A toy bee has two flapping wings, and each needs a thin printed sheet: 400,000 a year. The sheet must look like an insect's double wing, hold itself out flat and survive being crumpled by a child.

Measure from the middle of the hinge, x forward along it and y out along the wing. The sheet is clamped flat between the two halves of an arm. The arm's front edge runs through (10.6, 0), (9.3, 20), (5.3, 34.5) and (-0.3, 47.5) to its tip at (-6.5, 51). Its rear edge runs back from (-11.1, 43.3) to (-6.5, 0). Three 3 mm studs pass through arm and sheet at (1.6, 13.6), (-1.5, 30.5) and (-5.8, 45.4). A barrel of 3.8 mm radius turns about the hinge, and the sheet must stay clear of it.

Stay within 115 mm of the hinge's axis and 90 mm behind its middle. The other wing is the mirror image.

PET film takes print and springs back from a bend down to a radius of about 6 mm, where its faces strain by 0.15 / 6 = 2.5%. A sharper fold leaves a crease but does not tear it, so a crumpled wing stays whole but marked. The thickness follows from the free part behind the arm, about 72 mm long. At 0.3 mm it sags by its own weight about 1.5 mm (w L⁴ / 8EI). At 0.1 mm it would sag nine times as far and hang limp.

The outline has a large lobe that reaches 102 mm out and about 80 mm back, and a small one nearer the body, with a notch between them at (-72.5, 40). One sheet therefore reads as two wings.

Under the arm the front edge stays at least 0.5 mm inside the arm's edge, so no film shows there. The root ends at y 5.5, which is 1.7 mm clear of the barrel.

Three 3.2 mm holes leave 0.1 mm round the studs, which also take the pull. A steel-rule die cuts outline and holes in one stroke, so they cannot shift against each other. The sheet is flat, so turned over it fits the other wing. Its print must then show from both sides: use clear film, or print both faces.

The part in build123d (millimetres):

```python
"""Wing film."""

from build123d import *

GAP = 0.1  # between mouldings that stand still
FILM_T = 0.3
STUDS = [(1.6, 13.6), (-1.5, 30.5), (-5.8, 45.4)]
STUD_D = 3
BIG_LOBE = [(-0.4, 45.5), (-10.5, 65), (-21.5, 80), (-33.5, 92), (-46.5, 100), (-59.5, 102), (-71.5, 97), (-78.5, 85), (-80.5, 68), (-77.5, 52), (-72.5, 40)]
SMALL_LOBE = [(-72.5, 40), (-72, 33), (-68.5, 24), (-60.5, 16.5), (-50.5, 13), (-38.5, 10.8), (-23.5, 7.3), (-13.5, 5.5)]
FILM_ROOT = [(9, 5.5), (8.6, 20), (4.7, 34.5)]  # between the halves of the spar


def film_outline():
    with BuildSketch() as outline:
        with BuildLine():
            Spline(*BIG_LOBE)
            Spline(*SMALL_LOBE)
            Polyline(SMALL_LOBE[-1], *FILM_ROOT, BIG_LOBE[0])
        make_face()
    return outline.sketch


with BuildPart() as film:
    with BuildSketch(Plane.XY.offset(-FILM_T / 2)):
        add(film_outline())
        with Locations(*STUDS):
            Circle((STUD_D + 2 * GAP) / 2, mode=Mode.SUBTRACT)
    extrude(amount=FILM_T, dir=(0, 0, 1))

result = film.part
```
